A 12 mm rod moves up and down through the floor of a vacuum reactor. A metal bellows round the rod, below the floor, seals it. Your part joins the bellows' upper end to the floor.

Datum: the rod's axis and the floor's underside.

- Floor: 14 mm through hole, widened to 20 mm for the first 3.2 mm; four M5 threads on a 64 mm circle at 45°.
- Bellows: 316L, 16 mm inside, 30 mm outside, 60 mm long when the rod is down. Its upper end must lie 10 mm below the floor. The joint must be leak-tight for good.
- Guide cage below: flange 78 mm across with clearance holes on the same circle, bore 36 mm. It bears against your part and hangs from the same threads. An air cylinder on it pushes or pulls with up to 240 N.

Vacuum and traces of process gas inside, room air outside. One per machine, 12 a year.

A permanent, tight joint to a thin 316L bellows means a weld, so I use the same steel. The part is round and is turned from both sides, grooves and weld lip included; the mill adds the holes.

The flange is 10 mm thick, which puts the bellows where it belongs, and 78 mm across to match the cage. The cage sits on its flat lower face, and the bellows on a lip level with that face, inside the cage's bore.

A plain face would spoil the weld: the thick flange draws the heat away, and the thin bellows burns through before the flange melts. So the bellows' outer rim is welded to a lip 0.5 mm thick and 2 mm high, from 29 to 30 mm across. Inside the lip the face is recessed right through to the bore, so that no air is trapped behind the bellows; outside it runs a groove to 35 mm across. The cage keeps its whole seat, and 5.4 mm of steel is left under the O-ring's groove.

A spigot of 19.96 mm, 3 mm high, centres it in the floor's 20 mm recess. The 14 mm bore leaves the rod 1 mm all round.

An O-ring of 3.5 mm cord seals it to the floor. The groove's mean diameter is 28.5 mm and its depth 2.6 mm, so the cord is squeezed by a quarter and the metal faces meet. Vacuum acts on that small circle only, with about 64 N.

The four 5.5 mm holes lie well outside the seal. The cylinder's reaction passes through these screws.

The part in CadQuery (millimetres):

```python
"""Lift flange."""

import cadquery as cq

CLEAR = {3: 3.4, 4: 4.5, 5: 5.5, 6: 6.6, 8: 9, 10: 11}  # clearance holes by thread
PILOT_PLAY = 0.04

GROOVE_DEPTH = 0.75
GROOVE_WIDTH = 1.3
CORD = 3.5

PILOT_H = 3
LIFT_PILOT = 20
LIFT_FLANGE_T = 10
LIFT_SEAL = 28.5
LIFT_FLANGE_D = 78
WELD_LIP = (29, 30, 2)  # inside, outside, height; the bellows' rim is welded to it
WELD_GROOVE_D = 35  # stays within the cage's bore of 36


def make_lift_flange():
    pilot = (LIFT_PILOT - PILOT_PLAY) / 2
    flange = (
        cq.Workplane("XY", origin=(0, 0, -LIFT_FLANGE_T))
        .circle(LIFT_FLANGE_D / 2)
        .extrude(LIFT_FLANGE_T)
        .edges("%CIRCLE")
        .chamfer(0.5)
        .faces(">Z")
        .workplane()
        .circle(pilot)
        .extrude(PILOT_H)
        .faces(">Z")
        .edges()
        .chamfer(0.5)
        .faces(">Z")
        .workplane()
        .hole(2 * 7)
    )
    groove = (
        cq.Workplane("XY")
        .circle((LIFT_SEAL + GROOVE_WIDTH * CORD) / 2)
        .circle((LIFT_SEAL - GROOVE_WIDTH * CORD) / 2)
        .extrude(-GROOVE_DEPTH * CORD)
    )
    bolts = (
        cq.Workplane("XY")
        .polarArray(64 / 2, 45, 360, 4)
        .circle(CLEAR[5] / 2)
        .extrude(-LIFT_FLANGE_T)
    )
    # A recess, open to the bore, and a groove leave the weld lip between them
    lip_inside, lip_outside, lip_h = WELD_LIP
    weld_recess = (
        cq.Workplane("XY", origin=(0, 0, -LIFT_FLANGE_T))
        .circle(lip_inside / 2)
        .extrude(lip_h)
    )
    weld_groove = (
        cq.Workplane("XY", origin=(0, 0, -LIFT_FLANGE_T))
        .circle(WELD_GROOVE_D / 2)
        .circle(lip_outside / 2)
        .extrude(lip_h)
    )
    return flange.cut(groove).cut(bolts).cut(weld_recess).cut(weld_groove)


result = make_lift_flange()
```
